This shaft takes 33.8 N m at 1,750 rpm from a coupling or belt and drives a 30-tooth bronze wheel at 15:1, in either direction. The wheel's axis is 101.6 mm away; its pitch radius is 81.8 mm, its tips reach 85.5 mm and its roots 77.2 mm at the middle, and its flanks there are tangent to a base circle of 33 mm radius. Its teeth are right-hand, with gaps 8.2 mm wide on the pitch circle, 0.5 mm of it for backlash. From the middle of the mesh, cones of 45 mm bore seat against shoulders 92.2 mm out on both sides, with load centres at about 98 mm; a 42 mm seal sits at 127.5 to 137.5 mm, and a 1 1/2 in coupling with a 3/8 in square key reaches to 235 mm. The mesh puts on 5,500 N along the shaft, 2,400 N apart and 1,700 N across, and a belt pulls 1,500 N at 197 mm. It runs in hot oil; 400 a year.

A 15:1 ratio on 30 teeth means two threads. They wrap round the wheel in an hourglass, so about four teeth share the load.

The shaft is turned from 42CrMo4 bar, the threads are milled on five axes, and nitriding hardens them against the bronze, which they rub at 3.8 to 5 m/s. Seats are then ground between centres.

Crests and roots stay 0.9 mm clear of the wheel. That leaves 30.4 mm at the waist, the weakest section. Mesh and belt bend it with about 260 N m, or 94 MPa on 2,760 mm³. Toward each end of the thread the flanks are eased by up to 0.15 mm, so that teeth enter on oil.

Beyond the 58 mm thread ends, 42 mm necks let the cutter run out before the shaft rises again to 58 mm shoulders for the cones. Bearing seats are 45.025 mm for a press fit. The keyseat is 84 mm long and open at the end.

CAD program (FreeCAD, mm):

```python
"""Worm shaft."""

import FreeCAD as App
import Part
from FreeCAD import Vector
from math import acos, cos, degrees, radians, sin, tan

CENTRES = 101.6
STARTS, TEETH = 2, 30
RATIO = TEETH / STARTS
PITCH_R, BASE_R = 81.8, 33  # of the wheel; the worm's flanks are tangent to the base circle
ADDENDUM = 3.7
DEDENDUM = 4.6
THREAD_SHARE = 0.45  # of the circular pitch
WRAP = 24
END_RELIEF = 0.15  # each flank is eased toward the ends of the thread, so that teeth enter on a wedge of oil
WORM_D, WORM_HALF, NECK_D = 58, 31, 42
WORM_BEARING = (45, 100, 27.25, 25, 22, 13, 13)  # 30309
INPUT_SEAL = (42, 68, 10)
WORM_CONE_GRIP = 0.025
WORM_END_PLAY = 0.15
CAP_SEAT = 129
LEAVES = 0.3, 0.15, 0.05  # a mean shim pack; the fitter picks leaves for 0.05 to 1
SHIM = round(sum(LEAVES), 2)
CAP_SPIGOT = 10
INPUT_D, INPUT_END, INPUT_SHOULDER = 38.1, 235, 141
INPUT_KEY, KEYSEAT_FLOOR, KEYSEAT_L, KEYSEAT_TURN = 9.525, 13.68, 84, -10  # ANSI B17.1, 3/8 in square key
CENTRE_D, CENTRE_PILOT, CENTRE_DEPTH = 9, 4, 9  # DIN 332 A
WORM_CUP = CAP_SEAT + SHIM - CAP_SPIGOT
WORM_CONE, WORM_TAIL = WORM_CUP - WORM_BEARING[2] - WORM_END_PLAY / 2, 0.5 - WORM_CUP


def polar(r, angle):
    return r * cos(radians(angle)), r * sin(radians(angle))


def turned(outline):
    """A solid of revolution about z from (diameter, z) corners."""
    points = [Vector(d / 2, 0, z) for d, z in outline]
    section = Part.Face(Part.makePolygon(points + points[:1]))
    return section.revolve(Vector(0, 0, 0), Vector(0, 0, 1), 360)


def half_thread(r):
    """Half the thickness of the worm's thread, in degrees about the wheel's axis, at r from that axis."""
    return THREAD_SHARE * 180 / TEETH + degrees(acos(BASE_R / r) - acos(BASE_R / PITCH_R))


def worm_groove():
    """A straight-sided tooth that swings about the wheel's axis while the worm turns; right hand."""
    root, crest, rails = PITCH_R + DEDENDUM, PITCH_R - DEDENDUM, []
    for r, side in ((root, -1), (root, 1), (crest, 1), (crest, -1)):
        points = []
        for swing in range(-WRAP - 8, WRAP + 9):
            flank = swing + side * (180 / TEETH - half_thread(r))
            relief = END_RELIEF * max(0, 3 * abs(flank) / WRAP - 2) ** 2
            reach, z = polar(r, flank + side * degrees(relief / r))
            points.append(Vector(*polar(CENTRES - reach, RATIO * (swing - 180 / TEETH) - KEYSEAT_TURN), z))
        rail = Part.BSplineCurve()
        rail.interpolate(Points=points, Parameters=[float(k) for k in range(len(points))])
        rails.append(rail)
    flanks = [rails[k - 1].makeRuledSurface(rails[k]).toShape() for k in range(4)]
    ends = [Part.Face(Part.makePolygon(corners + corners[:1]))
            for corners in ([rail.StartPoint for rail in rails], [rail.EndPoint for rail in rails])]
    groove = Part.Solid(Part.Shell(flanks + ends))
    if groove.Volume < 0:
        groove.reverse()
    return groove


def worm_shank(stock=0.0):
    """From the end of the thread to the outer end of a bearing seat."""
    seat = WORM_BEARING[0] + WORM_CONE_GRIP + 2 * stock
    return [(WORM_D, WORM_HALF), (NECK_D, WORM_HALF + 12), (NECK_D, WORM_CONE - 24), (WORM_D, WORM_CONE - 8),
            (WORM_D, WORM_CONE), (seat, WORM_CONE), (seat, WORM_CUP - 1.5), (seat - 2, WORM_CUP - 0.5)]


def worm_nose(stock=0.0):
    """Seal track and input end."""
    track, end = INPUT_SEAL[0] + 2 * stock, INPUT_D + 2 * stock
    return [(track, WORM_CUP - 0.5), (track, INPUT_SHOULDER - 3), (end, INPUT_SHOULDER), (end, INPUT_END - 1.5), (end - 3, INPUT_END)]


def centre_hole():
    cone = (CENTRE_D - CENTRE_PILOT) / 2 / tan(radians(30))
    return turned([(0, 0), (0, -CENTRE_DEPTH - 0.3 * CENTRE_PILOT), (CENTRE_PILOT, -CENTRE_DEPTH), (CENTRE_PILOT, -cone), (CENTRE_D, 0)])


def keyseat():
    r, top = INPUT_KEY / 2, INPUT_END + INPUT_KEY
    low = INPUT_END - KEYSEAT_L + r
    left, right = Vector(KEYSEAT_FLOOR, -r, low), Vector(KEYSEAT_FLOOR, r, low)
    end = Part.Arc(left, Vector(KEYSEAT_FLOOR, 0, low - r), right).toShape()
    sides = Part.makePolygon([right, Vector(KEYSEAT_FLOOR, r, top), Vector(KEYSEAT_FLOOR, -r, top), left])
    return Part.Face(Part.Wire([end] + sides.Edges)).extrude(Vector(INPUT_KEY, 0, 0))


shank = worm_shank()
worm = turned([(0, WORM_TAIL)] + [(d, -z) for d, z in shank[::-1]] + shank + worm_nose() + [(0, INPUT_END)])
worm = worm.cut(Part.makeTorus(CENTRES, PITCH_R - ADDENDUM))

groove = worm_groove()
for k in range(STARTS):
    worm = worm.cut(groove.rotated(Vector(0, 0, 0), Vector(0, 0, 1), k * 360 / STARTS))

worm = worm.cut(keyseat())

for place in (App.Placement(Vector(0, 0, INPUT_END), App.Rotation()),
              App.Placement(Vector(0, 0, WORM_TAIL), App.Rotation(Vector(1, 0, 0), 180))):
    worm = worm.cut(centre_hole().transformed(place.toMatrix()))

result = worm
Part.show(result)
```
